A bright raised line is to frame the black top cover of an underwater drone, where it meets the yellow side covers.

- The line is a U, symmetrical about the vehicle's middle. Its corners, as sideways / ahead of the rear crossing / height above ground in mm: 42 / 0 / 148, 49 / 59 / 151, 56 / 119 / 147 and 88 / 144 / 110. It then drops down the flank to 82 high. The corners are those of the top cover's edge, rounded in plan by 7, 200, 7 and 40 mm.
- At the rear it crosses the middle at a height of 152.
- The gap between the covers is 3.3 mm wide. Both covers are 2 mm thick, and foam lies 0.2 mm beneath them.
- It stays on the top cover when that is lifted off.
- Fresh and sea water, knocks and sunlight.
- Number needed: 1,000 a year.

The line bends in plan and also follows the hull's curve, so a strip bent to shape would fight its gap. I mould the whole U in one piece, in ABS, because it takes chrome plating well.

The strip is 2.95 mm wide. It lies 0.05 mm from the top cover, to which it is bonded along its full length, and leaves 0.3 mm to the side covers. The top cover comes off first, and takes the strip clear of them. A side cover lifted straight up before it can rub the plating: the strip leans out over it and uses up the 0.3 mm in 21 mm of lift, and on the flank the two pass each other for about 25 mm.

In depth it goes down 2 mm, level with the covers' insides, which gives the adhesive the cover's whole edge and stays clear of the foam. It stands 0.6 mm above the skin, so the line reads as raised but offers little for a rope to catch.

Its sides lean by 0.8 degrees, in step with the cover's edge, so it draws from the mould and keeps an even joint.

The model, in CadQuery:

```python
"""Trim. X is sideways from the vehicle's middle, Y runs aft with the rear crossing at 24, and Z is the height above ground."""

import math
import cadquery as cq

Z = cq.Vector(0, 0, 1)
WALL = 2
SEAM = 0.3
FLANK_LEAN, SEAM_LEAN = 0.04, 0.014  # draft, as slopes
HULL = [  # y, half width, top, half deck, shoulder, widest line, bilge, half keel, bottom, sharpness of the creases
    (-214, 81, 131, 37, 96, 84, 73, 17, 22, 2.4),
    (-186, 84, 139, 42, 103, 83, 68, 23, 18, 2.4),
    (-167, 86, 143, 45, 108, 82, 64, 26, 18, 2.3),
    (-146, 88, 147, 48, 113, 82, 55, 37, 23, 2.1),
    (-120, 91, 151, 52, 119, 82, 46, 49, 19, 1.7),
    (-80, 94, 153, 57, 123, 82, 31, 70, 10, 1.3),
    (-30, 93, 155, 57, 121, 82, 25, 76, 8, 1.1),
    (15, 92, 153, 54, 117, 82, 27, 74, 9, 1.0),
    (44, 88, 150, 48, 114, 82, 36, 62, 13, 1.0),
    (57, 68.5, 147, 35, 101, 82, 45, 45, 17, 1.0),
    (76, 57, 144, 21, 85.5, 81, 48, 40, 20, 1.0),
    (105, 55.8, 141, 22, 83.5, 78, 49, 39.5, 23, 1.0),
    (155, 54.6, 133, 26, 82, 75, 50, 39.5, 27, 1.0),
    (220, 53.3, 120, 31, 81, 72, 51, 39.5, 31, 1.0),
]
PARTING = 82
SPINE_EDGE = [(110, -123), (88, -120, 40), (56, -95, 7), (49, -35, 200), (42, 24, 7)]
TRIM_WIDTH = 3


def whole(half):
    """An outline from its port half."""
    return [*half, *((-p[0], *p[1:]) for p in half[::-1])]


def rounded(points):
    """A face through corners (x, y) or (x, y, radius)."""
    face = cq.Face.makeFromWires(cq.Wire.makePolygon([cq.Vector(*p[:2], 0) for p in points], close=True))
    for p in points:
        if len(p) > 2:
            corner = cq.Vector(*p[:2], 0)
            face = face.fillet2D(p[2], [min(face.Vertices(), key=lambda v: (v.Center() - corner).Length)])
    return face


def beside(line, by):
    """The line moved to its left; corner radii follow."""
    ways = [(cq.Vector(*b[:2], 0) - cq.Vector(*a[:2], 0)).normalized() for a, b in zip(line, line[1:])]
    out = []
    for p, u, v in zip(line, [ways[0], *ways], [*ways, ways[-1]]):
        q = cq.Vector(*p[:2], 0) + Z.cross(u + v) * (by / (1 + u.dot(v)))
        out.append((q.x, q.y, *(r - math.copysign(1, u.cross(v).z) * by for r in p[2:])))
    return out


def tapered(first, low, second, high):
    wires = [rounded(outline).outerWire().moved(cq.Location(cq.Vector(0, 0, z))) for outline, z in ((first, low), (second, high))]
    return cq.Workplane(obj=cq.Solid.makeLoft(wires, True))


def eased(rows, count):
    """Rows at even steps, on curves that pass through the given ones and never overshoot them."""
    steps = [math.dist(a[:2], b[:2]) for a, b in zip(rows, rows[1:])]
    rates = [[(v - u) / h for u, v in zip(a, b)] for a, b, h in zip(rows, rows[1:], steps)]
    slopes = [rates[0], *([2 * p * q / (p + q) if p * q > 0 else 0 for p, q in zip(a, b)] for a, b in zip(rates, rates[1:])), rates[-1]]
    for i in range(count):
        s, k = i * sum(steps) / (count - 1), 0
        while k < len(steps) - 1 and s > steps[k]:
            s, k = s - steps[k], k + 1
        t, h = s / steps[k], steps[k]
        yield [(1 + 2 * t) * (1 - t) ** 2 * a + t * (1 - t) ** 2 * h * p + t * t * (3 - 2 * t) * b + t * t * (t - 1) * h * q for a, b, p, q in zip(rows[k], rows[k + 1], slopes[k], slopes[k + 1])]


def station(y, half, top, deck, shoulder, widest, bilge, keel, bottom, crease):
    """Points round the hull at one row: four conic arcs a side."""
    corners = [cq.Vector(keel, y, bottom), *(cq.Vector(half - FLANK_LEAN * abs(z - widest), y, z) for z in (bilge, shoulder)), cq.Vector(deck, y, top)]
    ends = [cq.Vector(0, y, bottom), (corners[0] + corners[1]) * 0.5, cq.Vector(half, y, widest + SEAM / 2), (corners[2] + corners[3]) * 0.5, cq.Vector(0, y, top)]
    port = []
    for a, c, b in zip(ends, corners, ends[1:]):
        for t in (0, 0.2, 0.4, 0.6, 0.8):
            p, q, r = (1 - t) ** 2, 2 * t * (1 - t) * crease, t * t
            port.append((a * p + c * q + b * r) * (1 / (p + q + r)))
    return port + [ends[-1]] + [cq.Vector(-v.x, v.y, v.z) for v in port[:0:-1]]


def hull(inset=0):
    """The teardrop body, or what lies so far under its skin."""
    grid = [station(*row) for row in eased(HULL, 37)]
    run = [0]
    for a, b in zip(grid[3], grid[3][1:] + grid[3][:1]):
        run.append(run[-1] + (b - a).Length)
    wires = []
    for i, ring in enumerate(grid):
        fore, aft, points = grid[max(i - 1, 0)], grid[min(i + 1, len(grid) - 1)], []
        for j, p in enumerate(ring):
            n = (ring[(j + 1) % len(ring)] - ring[j - 1]).cross(aft[j] - fore[j]).normalized() * inset
            points.append(p + cq.Vector(n.x, n.y if 0 < i < len(grid) - 1 else 0, n.z))
        wires.append(cq.Wire.assembleEdges([cq.Edge.makeSpline(points, periodic=True, parameters=run)]))
    return cq.Workplane(obj=cq.Solid.makeLoft(wires))


def ahead(seam, grow, level=PARTING, lean=SEAM_LEAN):
    """All that lies ahead of a seam, which is given in plan at that level and leans aft as it rises."""
    outlines = []
    for z in (-20, 190):
        line = beside([*seam, (0, seam[-1][1])], -grow - lean * (z - level))[:-1]
        outlines.append(whole([(140, -260), (140, line[0][1]), *line[1:]]))
    low, high = outlines
    return tapered(low, -20, high, 190)


def topsides(start=-105):
    low = PARTING + SEAM
    return cq.Workplane("XY", origin=(start, -200, low)).box(105 - start, 300, 170 - low, centered=False)


def spine_room(grow):
    return ahead(SPINE_EDGE, grow, 140)


band = topsides().intersect(spine_room(TRIM_WIDTH)).cut(spine_room(0.05))
trim = hull(-2 * SEAM).intersect(band).cut(hull(WALL))

result = trim
```
